- The front end of a plug in a 387 mm pipe. Line pressure, up to 200 bar, pushes it rearward onto a rubber seal, edged with an anti-extrusion spring, that then presses back at 390 bar.
- Datum: the cylinder's front face, 270 mm across, bore 163 mm; twelve M16 threads at 120 mm radius from 22.5 degrees; a 10 mm dowel, 10 mm proud, at 95 mm radius, 67.5 degrees.
- Hard parts may not exceed 360 mm across.
- Unset oil: 240 bar. The piston must stop 34 mm inside the bore.
- Eight 28 mm springs at 48 mm radius from 0 degrees reach 130 mm forward of that stop.
- Three passages at 95 mm radius (112.5, 202.5, 292.5 degrees) arrive in 18 mm sleeves that stand 13.8 mm proud. They end at M10 x 1 fittings in front; the one at 112.5 also needs a filling point.
- In front: two 10 mm discs, bore 300.5; 85 mm of discs, bore 212.5; a ring, bore 206; twelve M12 screws at 120 mm radius from 7.5 degrees. Six a year.

The rim decides the section. It overhangs a 300 mm collar by 30 mm and backs the seal across a further 13.5 mm gap. With 190 bar net at 200 bar in the line, bending is 6 × 19 × (30²/2 + 13.5 × 30) / 26² = 144 MPa. So 26 mm of 42CrMo4 will do, painted.

The head is turned from a sawn round, for its spigot and O-ring grooves. Both faces carry many holes, which are then drilled and milled.

- **Rim edge:** a 3 mm chamfer gives the seal's anti-extrusion spring a seat.
- **Collar:** it runs on inside the first two discs to 46 mm, which gives the M16 heads and the M12 threads their depth.
- **Spigot:** 34 mm long, with two backed O-rings; its end is the piston's stop.
- **Springs:** pockets 30 mm wide and 130 mm deep reach into the hub.
- **Dish:** 160 mm wide and 40 deep, it lightens the hub, leaves 10 mm over the pockets and holds the filling point.
- **Lifting:** two M8 holes in the rim.

The part in CadQuery (millimetres):

```python
"""Pressure head."""

from math import cos, radians, sin, tan
import cadquery as cq


def polar(r, angle):
    return r * cos(radians(angle)), r * sin(radians(angle))


def level(z):
    return cq.Workplane("XY", origin=(0, 0, z))


def radial(r, angle, z):
    """A workplane at this radius that faces outwards."""
    return cq.Workplane(cq.Plane(origin=(*polar(r, angle), z), xDir=(0, 0, 1), normal=(*polar(1, angle), 0)))


def tapped(spots, m, core_d, depth, pitch):
    """Threads and their core holes, which go into the part from spots on an outward workplane."""
    threads = spots.circle(m / 2).extrude(-depth)
    cores = spots.circle(core_d / 2).extrude(-(depth + 3 * pitch))
    return threads.union(cores)


CORD_GROOVE = 4.8
CORD_DEPTH = 2.7
CORD_BACKING = 1.4

BACKING_D = 360
GUIDE_T = 25
THIN_T = 10
THICK_T = 30
HEAD_HUB_D = 212
HEAD_BOLT_COUNT, HEAD_BOLT_R, HEAD_BOLT_FIRST = 12, 120, 7.5
HEAD_COLLAR_D = 300
RING_T = 10
HUB_STEP, PINCH = 6.5, 1.5  # the ring stops on a step of the hub, with the discs pinched by 1.5 in all
PLUG_PACK = GUIDE_T + 2 * THIN_T + 2 * THICK_T

HEAD_T = 26
GARTER_SEAT = 3  # the chamfer of each backing rim, on which a garter spring lies when the seal is set
BORE = 160
FRONT_BORE = BORE + 3
HEAD_SPIGOT_D = FRONT_BORE - 0.1
SPIGOT_NOSE_D = 148
SPIGOT_NOSE_L = 10
HEAD_SPIGOT = 34
WAY_R = 95
SET_WAY, UNSET_WAY, LINE_WAY = 202.5, 292.5, 112.5
PORT_M = 10
PORT_PITCH = 1
PORT_DEPTH = 12
SPRINGS = 8
SPRING_R = 48
SPRING_D = 28
HEAD_POCKET = 130

LEAD_IN_ANGLE = 30
LIFTING_ANGLES = [-5, 175]  # of the lifting holes in the rim, which screws blank in use

NOSE_WAYS = [SET_WAY, UNSET_WAY, LINE_WAY]  # these go on through the head
SEAL_SLEEVE_D = 18
SLEEVE_SEAT_L = 14
SLEEVE_MOUTH = 19.5
DOWEL_SPOT, DOWEL_D, DOWEL_L, DOWEL_SUNK = polar(WAY_R, 67.5), 10, 24, 14
DOWEL_ROOM = DOWEL_L - DOWEL_SUNK + 0.2  # the blind hole in the head shuts the dowel in
HEAD_COLLAR, HEAD_STOP = HEAD_T + 2 * THIN_T, HEAD_T + PLUG_PACK - PINCH  # the collar inside the sealing discs carries the rim past the screw holes
HEAD_HUB_END, HEAD_PILOT_D = HEAD_T + PLUG_PACK + RING_T + 5, HEAD_HUB_D - HUB_STEP
HEAD_DISH_D, HEAD_DISH = 160, 40  # lightens the hub
DISH_FLOOR = HEAD_HUB_END - HEAD_DISH
NOSE_PORT_R, LINE_FILL_R = 90, 64

# spigot with its two cord grooves
nose_r, spigot_r = SPIGOT_NOSE_D / 2, HEAD_SPIGOT_D / 2
shoulder = SPIGOT_NOSE_L - HEAD_SPIGOT
profile = [
    (0, -HEAD_SPIGOT),
    (nose_r - 1, -HEAD_SPIGOT),
    (nose_r, 1 - HEAD_SPIGOT),
    (nose_r, shoulder),
    (spigot_r - 1, shoulder),
    (spigot_r, shoulder + 1),
]
for z in (-21, -11):
    top = z + CORD_GROOVE + CORD_BACKING
    root = spigot_r - CORD_DEPTH
    profile += [(spigot_r, z), (root, z), (root, top), (spigot_r, top)]

# backing rim, collar, hub and dish
profile += [
    (spigot_r, 0),
    (BACKING_D / 2 - GARTER_SEAT, 0),
    (BACKING_D / 2, GARTER_SEAT),
    (BACKING_D / 2, HEAD_T - 1),
    (BACKING_D / 2 - 1, HEAD_T),
    (HEAD_COLLAR_D / 2, HEAD_T),
    (HEAD_COLLAR_D / 2, HEAD_COLLAR - 1),
    (HEAD_COLLAR_D / 2 - 1, HEAD_COLLAR),
    (HEAD_HUB_D / 2, HEAD_COLLAR),
    (HEAD_HUB_D / 2, HEAD_STOP),
    (HEAD_PILOT_D / 2, HEAD_STOP),
    (HEAD_PILOT_D / 2, HEAD_HUB_END - 1),
    (HEAD_PILOT_D / 2 - 1, HEAD_HUB_END),
    (HEAD_DISH_D / 2, HEAD_HUB_END),
    (HEAD_DISH_D / 2, DISH_FLOOR),
    (0, DISH_FLOOR),
]
head = cq.Workplane("XZ").polyline(profile).close().revolve(360, (0, 0), (0, 1))

# head screws
head = (
    head.copyWorkplane(level(HEAD_COLLAR))
    .polarArray(120, 22.5, 360, 12)
    .cboreHole(17.5, 26, 17)
)

# cage screws
cage_spots = level(HEAD_COLLAR).polarArray(HEAD_BOLT_R, HEAD_BOLT_FIRST, 360, HEAD_BOLT_COUNT)
head = head.cut(tapped(cage_spots, 12, 10.2, 24, 1.75))

# spring pockets
head = head.cut(
    level(-HEAD_SPIGOT).polarArray(SPRING_R, 0, 360, SPRINGS).circle((SPRING_D + 2) / 2).extrude(HEAD_POCKET)
)

# dowel
head = head.cut(level(0).pushPoints([DOWEL_SPOT]).circle((DOWEL_D + 0.2) / 2).extrude(DOWEL_ROOM))

# seal sleeve seats, with their lead-ins
seat_spots = [polar(WAY_R, a) for a in NOSE_WAYS]
head = head.cut(level(0).pushPoints(seat_spots).circle(SEAL_SLEEVE_D / 2).extrude(SLEEVE_SEAT_L))
lead_in_l = (SLEEVE_MOUTH - SEAL_SLEEVE_D) / 2 / tan(radians(LEAD_IN_ANGLE))
for x, y in seat_spots:
    lead_in = cq.Solid.makeCone(SLEEVE_MOUTH / 2, SEAL_SLEEVE_D / 2, lead_in_l, cq.Vector(x, y, 0), cq.Vector(0, 0, 1))
    head = head.cut(cq.Workplane(obj=lead_in))

# passages, and ports for two test couplings and the line isolator
nose_spots = [polar(NOSE_PORT_R, a) for a in NOSE_WAYS]
head = head.cut(level(0).pushPoints(nose_spots).circle(6.5 / 2).extrude(HEAD_HUB_END))
head = head.cut(tapped(level(HEAD_HUB_END).pushPoints(nose_spots), PORT_M, PORT_M - PORT_PITCH, PORT_DEPTH, PORT_PITCH))

# port for the line leg's test coupling
fill_spot = level(DISH_FLOOR).pushPoints([polar(LINE_FILL_R, LINE_WAY)])
head = head.cut(tapped(fill_spot, PORT_M, PORT_M - PORT_PITCH, PORT_DEPTH, PORT_PITCH))

# filling gallery and its plug
gallery_z = DISH_FLOOR - PORT_DEPTH - 3 * PORT_PITCH
gallery_mouth = (HEAD_HUB_D / 2, LINE_WAY, gallery_z)
head = head.cut(radial(*gallery_mouth).circle(5 / 2).extrude(-(HEAD_HUB_D / 2 - LINE_FILL_R)))
head = head.cut(tapped(radial(*gallery_mouth), 8, 7, 10, 1))

# lifting holes
for angle in LIFTING_ANGLES:
    head = head.cut(tapped(radial(BACKING_D / 2, angle, HEAD_T / 2), 8, 6.8, 18, 1.25))

result = head
```
